A walking toy's slotted leg needs a fixed point to slide and rock on. This pin provides it, standing out from the frame.
- Frame: 6 mm thick, with a 3.8 mm hole. At the front and at the back the hole opens into a 4.7 mm recess 1 mm deep; the back one leaves a ledge 5 mm behind the front face.
- Leg: 6 mm thick ABS with a 4.1 mm slot. Its inner face runs 10.75 mm in front of the frame and needs a shoulder 0.25 mm behind it.
- The leg is held on elsewhere and must lift off freely.
- Motion: 13 mm of sliding and 22° of rocking each way, once a second, dry.
- Load: 2 N sideways if a foot catches at full motor torque.
- A child pushes it in and pulls it out by hand, many times.
- Quantity: 800,000 a year.

Dry sliding on ABS and an end that must spring many times both point to moulded acetal.

The middle is a spacer, 6 mm across and 10.5 mm long. Its two shoulders sit on the frame and guide the leg. It is cored from one side to leave a 1.4 mm web, so it does not sink.

The frame end is 3.82 mm, 0.02 mm over its hole, which stops rattle. A 6.6 mm slit lets the 0.3 mm barbs close at about 2 % strain, and their 45 degree backs let a hand pull the pin out. The leg's middle is 13.75 mm from the frame, and the 3.8 mm hole begins 1 mm inside it, so 2 N on 14.75 mm gives 29.5 N·mm. Even if the two halves bent separately, that is about 33 MPa.

The leg end is plain, since barbs would only hinder the leg. At 3.82 mm it has 0.28 mm of play in the slot. It is 5.95 mm long, so it ends inside the leg. It has a short slit as well.

CAD program (FreeCAD, mm):

```python
"""Guide pin. It lies along x, with the origin in the middle of the spacer.

The frame end points to -x, and the frame's face is at x = -5.25; the leg end points to +x. The core opens toward -z.
"""

import FreeCAD as App
import Part
from FreeCAD import Vector
from math import radians, tan

WALL = 1.2
DRAFT = 1
EDGE = 0.5  # corner radius of the core
LEAD = 0.3  # lead-in chamfer
GRIP = 0.02  # interference on a split end, which keeps a pin from rattling
SOCKET = 3.8
PEG = SOCKET + GRIP
SEAT_L = 2.9  # length of the slit in the plain end
SPLIT_W, SPLIT_L = 1.4, 6.6  # slit that lets a pin's end spring: about 2 % of strain, half of what acetal bears again and again
BARB, BARB_L = 0.3, 0.95  # its 45 degree back lets a hand pull the pin out again
LEDGE = 5
BOSS = 6.4
SPACER_D = 6
SPACER_L = 10.5
SPACER_CORE = 2.6
WEB = 1.4


def field(x0, x1, y0, y1, radius, z):
    """A rounded rectangle between limits, at height z."""
    centres = (
        (x1 - radius, y1 - radius),
        (x0 + radius, y1 - radius),
        (x0 + radius, y0 + radius),
        (x1 - radius, y0 + radius),
    )
    arcs = [
        Part.makeCircle(radius, Vector(x, y, z), Vector(0, 0, 1), 90 * i, 90 * (i + 1))
        for i, (x, y) in enumerate(centres)
    ]
    edges = []
    for arc, following in zip(arcs, arcs[1:] + arcs[:1]):
        edges += [arc, Part.makeLine(arc.Vertexes[-1].Point, following.Vertexes[0].Point)]
    return Part.Wire(edges)


def turned(*outline):
    """A solid of revolution about x, from (radius, x) corners."""
    points = [Vector(x, 0, r) for r, x in outline]
    face = Part.Face(Part.makePolygon(points + points[:1]))
    return face.revolve(Vector(0, 0, 0), Vector(1, 0, 0), 360)


def drafted(x0, x1, y0, y1, start, end, taper=DRAFT):
    """A rounded rectangle at its full size on z = start, narrowing toward z = end."""
    wires = []
    for z in (start - 1, end):  # starts 1 mm early, to cut clear of the surface
        inset = (z - start) * tan(radians(taper))
        wires.append(field(x0 + inset, x1 - inset, y0 + inset, y1 - inset, EDGE - inset, z))
    return Part.makeLoft(wires, True, True)


def peg(diameter, root, tip):
    """A straight pin with a lead-in at its tip."""
    r, lead = diameter / 2, LEAD if tip > root else -LEAD
    return turned((0, root), (r, root), (r, tip - lead), (r - LEAD, tip), (0, tip))


def barbed(root, ledge, hole=SOCKET):
    """A pin's end that points to -x, with a barb toward +y and one toward -y beyond x = ledge."""
    r, tip, back = hole / 2, ledge - BARB_L, BARB + 0.02
    barb = turned((0, ledge), (r - BARB - 0.02, ledge), (r, ledge - back), (r, ledge - BARB - 0.08), (r - BARB - 0.15, tip), (0, tip))
    end = peg(PEG, root, tip)
    for y in (BARB, -BARB):
        end = end.fuse(barb.translated(Vector(0, y, 0)))
    return end.removeSplitter()


def slit(tip, length=SPLIT_L):
    """The room that lets such an end close; its root is round."""
    reach = length - SPLIT_W / 2
    root = tip + reach if tip < 0 else tip - reach
    room = Part.makeBox(reach, SPLIT_W, BOSS, Vector(min(tip, root), -SPLIT_W / 2, -BOSS / 2))
    return room.fuse(Part.makeCylinder(SPLIT_W / 2, BOSS, Vector(root, 0, -BOSS / 2)))


length = SPACER_L
grip = LEDGE

ledge = -length / 2 - grip
tip = ledge - BARB_L
r = SPACER_D / 2
pin = turned(
    (0, -length / 2),
    (r - LEAD, -length / 2),
    (r, -length / 2 + LEAD),
    (r, length / 2 - LEAD),
    (r - LEAD, length / 2),
    (0, length / 2),
)
pin = pin.fuse(peg(PEG, 0, -tip)).removeSplitter()
pin = pin.cut(slit(-tip, SEAT_L))
pin = pin.fuse(barbed(0, ledge)).removeSplitter()
pin = pin.cut(slit(tip))

reach = BARB_L - ledge - SPLIT_L - WALL
core = drafted(-reach, length / 2 - WALL, -SPACER_CORE / 2, SPACER_CORE / 2, -SPACER_D / 2, SPACER_D / 2 - WEB)
pin = pin.cut(core)

result = pin.removeSplitter()
Part.show(result)
```
